The last joint of a welding robot turns the torch through a pair of spur gears that must have no play. A loose gear rides on this pinion, and springs turn the two apart against both flanks.

Along the shaft, from its 14 mm shoulder:
- Shaft 10 mm, with a 3 mm key 9.5 mm long that stands 1.2 mm proud. A 21 mm end washer clamps at 12 mm.
- The driven gear has module 1 and 74 teeth, 57 mm away, and reaches from 1 to 11 mm.
- The loose gear has a 16 mm bore and the same teeth. It is 5.85 mm wide and starts at 6 mm.
- Three springs of 48 N, 5 mm across and 9 mm long, lie half in each gear at 12.6 mm radius, 120° apart.
- For assembly a 3 mm pin locks both gears, at the same radius, midway between two springs.
- Peak torque at the driven gear is 8.3 N m.
- Grease; 1,500 a year.

A 57 mm centre distance and 74 teeth at module 1 leave 40 teeth for the pinion. Its toothed disc is 6 mm wide, and a 15.96 mm hub runs on to 12 mm as the loose gear's journal. The end washer clamps the hub, so the loose gear keeps 0.15 mm of end play and can turn.

Only 5 mm of the teeth mesh. At peak they carry 8.3 / 0.037 = 224 N and 91 N from the springs, which is about 315 / 5 × 2.4 = 151 MPa at the root. Case-hardened 16MnCr5 bears that, and its hard flanks resist the springs' constant rubbing. The blank is turned, hobbed and hardened; bore and hub are ground afterwards.

Three pockets, 2.55 mm deep, take half of each spring. They are 12 mm long, so a spring pushes on one end only and has 3 mm free at the other. A 3 mm hole through the disc takes the locking pin.

The part in build123d (millimetres):

```python
"""J6 pinion."""

import math
from typing import NamedTuple
from build123d import *

LEAD_IN = 0.5
PLAY = 0.04  # comes off every pilot


class Holes(NamedTuple):
    """Like holes whose mouths look along "way", at that level. Points are (y, z), (x, z) or (x, y)."""
    way: str
    level: float
    points: list
    d: float
    depth: float
    kind: str = "plain"  # plain (through), flat (with a floor), fit (H7, with a lead-in) or tap
    pitch: float = 0


def polar(radius, angle, centre=(0, 0)):
    return (centre[0] + radius * math.cos(math.radians(angle)), centre[1] + radius * math.sin(math.radians(angle)))


def oblong(u0, u1, v0, v1, r):
    """The corner circles (u, v, radius) of a rounded rectangle."""
    return [(u0 + r, v0 + r, r), (u1 - r, v0 + r, r), (u1 - r, v1 - r, r), (u0 + r, v1 - r, r)]


GEARHEAD_SHAFT = 10
DRAFT = 1.5
J6_MODULE = 1
J6_TEETH = (40, 74)
WAYS = {"+X": (1, 0, 0), "-X": (-1, 0, 0), "+Y": (0, 1, 0), "-Y": (0, -1, 0), "+Z": (0, 0, 1), "-Z": (0, 0, -1)}
ON_FLOOR = (Align.CENTER, Align.CENTER, Align.MIN)


def spot(way, level, point=(0, 0)):
    """The point (u, v) of the plane that is square to "way" at that level."""
    u, v = point
    return {"X": (level, u, v), "Y": (u, level, v), "Z": (u, v, level)}[way[1]]


def facing(way, level, point=(0, 0)):
    """A place on that plane, with its z along "way"."""
    across = {"+X": (0, 1, 0), "-X": (0, -1, 0)}.get(way, (1, 0, 0))
    return Plane(spot(way, level, point), x_dir=across, z_dir=WAYS[way]).location


def outline(corners, inset=0):
    """The face inside a band laid anticlockwise round circles (u, v, radius); a negative radius is a hollow corner."""
    if len(corners) == 1:
        return Face(Wire.make_circle(corners[0][2] - inset, Plane((*corners[0][:2], 0))))
    sides = []
    for (u0, v0, r0), (u1, v1, r1) in zip(corners, corners[1:] + corners[:1]):
        out = math.degrees(math.atan2(v1 - v0, u1 - u0) - math.acos((r0 - r1) / math.hypot(u1 - u0, v1 - v0)))
        sides.append((Vector(polar(r0 - inset, out, (u0, v0))), Vector(polar(r1 - inset, out, (u1, v1)))))
    edges = []
    for (start, end), (following, _) in zip(sides, sides[1:] + sides[:1]):
        edges.append(Edge.make_line(start, end))
        if (following - end).length > 1e-6:
            edges.append(Edge.make_tangent_arc(end, end - start, following))
    return Face(Wire(edges))


def prism(corners, way, start, end, draft=DRAFT, edge=0, inset=0):
    """That outline from one level to another along an axis, narrowing by the draft, with the far edge rounded."""
    natural = {"X": "+X", "Y": "-Y", "Z": "+Z"}[way[-1]]
    height = (end - start) * (-1 if natural == "-Y" else 1)
    solid = Solid.extrude(outline(corners, inset), (0, 0, height))
    if draft:
        walls = [f for f in solid.faces() if abs(f.normal_at().Z) < 0.5]
        solid = solid.draft(walls, Plane.XY, math.copysign(1, height) * draft)
    if edge:
        solid = solid.fillet(edge, solid.faces().sort_by(Axis.Z)[-1 if height > 0 else 0].edges())
    return facing(natural, start) * solid


def turned(profile):
    """The solid of a closed profile of (diameter, z) about the z axis."""
    return Solid.revolve(Face(Wire.make_polygon([(d / 2, 0, z) for d, z in profile])), 360, Axis.Z)


def block(x0, x1, y0, y1, z0, z1):
    return Solid.make_box(x1 - x0, y1 - y0, z1 - z0, Plane((x0, y0, z0)))


def drill(*sets):
    """Cuts sets of holes in the piece that is being built. A tapped hole is drilled two pitches deeper than its thread."""
    for holes in sets:
        d, depth = holes.d, holes.depth
        profile = [(d + 2 * LEAD_IN, 0), (d, -LEAD_IN), (d, -depth)] if holes.kind == "fit" else [(d, 0), (d, -depth)]
        if holes.kind == "tap":
            profile += [(d - holes.pitch, -depth), (d - holes.pitch, -depth - 2 * holes.pitch)]
        cutter = turned([(0, 0), *profile, (0, profile[-1][1])])
        add([facing(holes.way, holes.level, point) * cutter for point in holes.points], mode=Mode.SUBTRACT)


def spur(module, teeth, backlash):
    """The face of an involute gear of 20 degrees, with a tooth on +x."""
    pitch, pressure = module * teeth / 2, math.radians(20)
    base, root, tip = pitch * math.cos(pressure), pitch - 1.25 * module, pitch + module

    def half(r):
        roll = math.acos(min(base / r, 1))
        return math.degrees((math.pi * module / 2 - backlash) / (2 * pitch) + math.tan(pressure) - pressure - math.tan(roll) + roll)

    radii, edges = (max(base, root), pitch, tip), []
    for k in range(teeth):
        mid, following = 360 * k / teeth, 360 * (k + 1) / teeth
        for side in (-1, 1):
            edges.append(Edge.make_three_point_arc(*(polar(r, mid + side * half(r)) for r in radii)))
            if base > root:
                edges.append(Edge.make_line(polar(root, mid + side * half(root)), polar(base, mid + side * half(root))))
        edges.append(Edge.make_three_point_arc(polar(tip, mid - half(tip)), polar(tip, mid), polar(tip, mid + half(tip))))
        edges.append(Edge.make_line(polar(root, mid + half(root)), polar(root, following - half(root))))
    return Face(Wire(edges))


def keyway(shaft, key, start, end, play=0):
    """A parallel key (DIN 6885) on the +x side of a shaft; with play, its way in the hub."""
    # The key comes with the bought shaft, and is drawn as part of it
    return block(0, shaft / 2 + 0.4 * key + 10 * play, -key / 2 - play + 0.02, key / 2 + play - 0.02, start, end)


BACKLASH = 0.05
J6_PINION_W = 12
GEARHEAD_KEY = 3
SPLIT_W = J6_PINION_W / 2
SPLIT_HUB = 16
GEAR_SPRING = {"wire": 0.9, "outer": 5, "active_coils": 5, "free_length": 11.5, "fitted_length": 9}
SPRING_R, SPRING_ANGLES, SPRING_POCKET_DEPTH = 12.6, (0, 120, 240), 2.55
SPRING_SEAT = GEAR_SPRING["fitted_length"] / 2
PINION_POCKET, WHEEL_POCKET = (oblong(SPRING_R - 4, SPRING_R + 4, *ends, 1.5) for ends in ((-SPRING_SEAT, SPRING_SEAT + 3), (-SPRING_SEAT - 3, SPRING_SEAT)))
LOCKING_HOLE = Holes("+Z", SPLIT_W, [polar(SPRING_R, 60)], 3, SPLIT_W)  # a pin holds the two wheels in line while they go into mesh

with BuildPart() as pinion:
    extrude(spur(J6_MODULE, J6_TEETH[0], BACKLASH), SPLIT_W, (0, 0, 1))
    Cylinder((SPLIT_HUB - PLAY) / 2, J6_PINION_W, align=ON_FLOOR)
    Cylinder(GEARHEAD_SHAFT / 2, J6_PINION_W, align=ON_FLOOR, mode=Mode.SUBTRACT)
    rims = pinion.edges().filter_by(lambda edge: edge.is_closed).group_by(Axis.Z)
    chamfer(rims[0] + rims[-1], LEAD_IN)
    add(keyway(GEARHEAD_SHAFT, GEARHEAD_KEY, 0, J6_PINION_W, 0.02), mode=Mode.SUBTRACT)
    add([Rot(0, 0, angle) * prism(PINION_POCKET, "Z", SPLIT_W, SPLIT_W - SPRING_POCKET_DEPTH, 0) for angle in SPRING_ANGLES], mode=Mode.SUBTRACT)
    drill(LOCKING_HOLE)

result = pinion.part
```
